- Closes the underside of a drone's cast front frame and ties its two side-arm mounts together. Peak pull between them: about 1.9 kN.
- Datum: aircraft's middle, nose toward -y.
- Frame threads, M4: (±110, -228), (±140, -316.5), (±41.5, -362), and on each side a row of four at 12 mm pitch from (±186.8, -265), running toward the nose and 17 degrees inward.
- Hung below on M4 screws: camera at (±26, -386), with its lead through a 17 mm hole at (0, -386); hose splitter at (±8, -274); belly cover at (±75, -240) and (±75, -308).
- A radar lead passes an 8 mm grommet hole at (-105, -262).
- Leg fittings fill x = ±146 to ±213 back from y = -234.
- Water that gets in must drain. 30,000 a year.

All the interfaces lie in one plane, so the part is flat: 2 mm 5052-H32 sheet, blanked and pierced in one stroke of a compound die. One die also fixes all the holes to each other.

The pull enters through the four screws under each arm mount. 1.9 kN over four is about 475 N each, or 59 MPa of bearing on a 4 mm screw in 2 mm sheet. The plate between the mounts is far wider than that load needs.

The outline follows the frame: about 400 mm across at the arm mounts, narrowing to a 94 mm tongue under the nose. The corners are cut back round the leg fittings, and the 1 mm slit left there drains the frame.

The sheet is too thin for threads. Eight 5.4 mm holes take press nuts for camera, splitter and cover, so these can be unscrewed from below with the floor in place.

The model, in FreeCAD:

```python
"""Front floor."""

import math
import FreeCAD as App
import Part
from FreeCAD import Vector

SWEEP = 17
NECK_HALF = 47
FRAME_BACK = 222
FLOOR_T = 2
FLOOR_WAY = 17
RADAR_WAY = (-105, -262)
GROMMET_HOLE = 8
FRONT_FLOOR_SCREWS = [(s * x, y) for s in (-1, 1) for x, y in ((110, -228), (140, -316.5), (41.5, -362))]
FRONT_PAD_ROW, PAD_SCREW_PITCH, PAD_SCREW_COUNT = (186.8, -265), 12, 4
PAN_SCREWS = [(x, y) for x in (-75, 75) for y in (-240, -308)]
CAMERA_Y = -386
CAMERA_SCREW_X = 26
SPLITTER_Y = 274
CLEAR = {3: 3.4, 4: 4.5, 5: 5.5, 6: 6.6}


def sin(a):
    return math.sin(math.radians(a))


def cos(a):
    return math.cos(math.radians(a))


def both_sides(points):
    """An outline from its half at +x."""
    return points + [(-p[0], *p[1:]) for p in reversed(points) if p[0]]


def outline(points):
    """A polygon; a third number rounds that corner."""
    arcs = []
    for i, (x, y, r) in enumerate(points):
        corner = Vector(x, y, 0)
        before = (Vector(*points[i - 1][:2], 0) - corner).normalize()
        after = (Vector(*points[(i + 1) % len(points)][:2], 0) - corner).normalize()
        half = before.getAngle(after) / 2
        setback = r / math.tan(half)
        middle = corner + (before + after).normalize() * (r / math.sin(half) - r)
        arcs.append((corner + before * setback, middle, corner + after * setback))
    edges = []
    for i, arc in enumerate(arcs):
        edges.append(Part.makeLine(arcs[i - 1][2], arc[0]))
        edges.append(Part.Arc(*arc).toShape())
    return Part.Face(Part.Wire(edges))


def pad_screws(side):
    """A row under each side fork ties its pad to the floor, which is the frame's lower chord."""
    x, y = FRONT_PAD_ROW
    return [(side * (x - k * PAD_SCREW_PITCH * sin(SWEEP)), y - k * PAD_SCREW_PITCH * cos(SWEEP)) for k in range(PAD_SCREW_COUNT)]


def floor_screws():
    return FRONT_FLOOR_SCREWS + pad_screws(-1) + pad_screws(1)


CAMERA_SCREWS = [(-CAMERA_SCREW_X, CAMERA_Y), (CAMERA_SCREW_X, CAMERA_Y)]
SPLITTER_SCREWS = [(-8, 0), (8, 0)]
FLOOR_NECK = [(NECK_HALF, -401, 4)]
FLOOR_CORNER = [(145, -FRAME_BACK, 2), (145, -235, 9)]  # round a leg's socket; the slit between them drains the frame
FRONT_FLOOR = both_sides(FLOOR_CORNER + [(201.5, -235, 4), (175, -322, 6), (NECK_HALF, -322, 4)] + FLOOR_NECK)


def floor_nuts():
    """Where press nuts M4 stand in a floor plate."""
    return CAMERA_SCREWS + [(x, y - SPLITTER_Y) for x, y in SPLITTER_SCREWS] + PAN_SCREWS


def floor_holes():
    """Diameter and places: screws, press nuts and cable ways."""
    return [(CLEAR[4], floor_screws()), (5.4, floor_nuts()), (FLOOR_WAY, [(0, CAMERA_Y)]), (GROMMET_HOLE, [RADAR_WAY])]


plate = outline(FRONT_FLOOR).extrude(Vector(0, 0, FLOOR_T))
holes = [Part.makeCylinder(d / 2, FLOOR_T + 2, Vector(x, y, -1)) for d, points in floor_holes() for x, y in points]

result = plate.cut(holes)
Part.show(result)
```
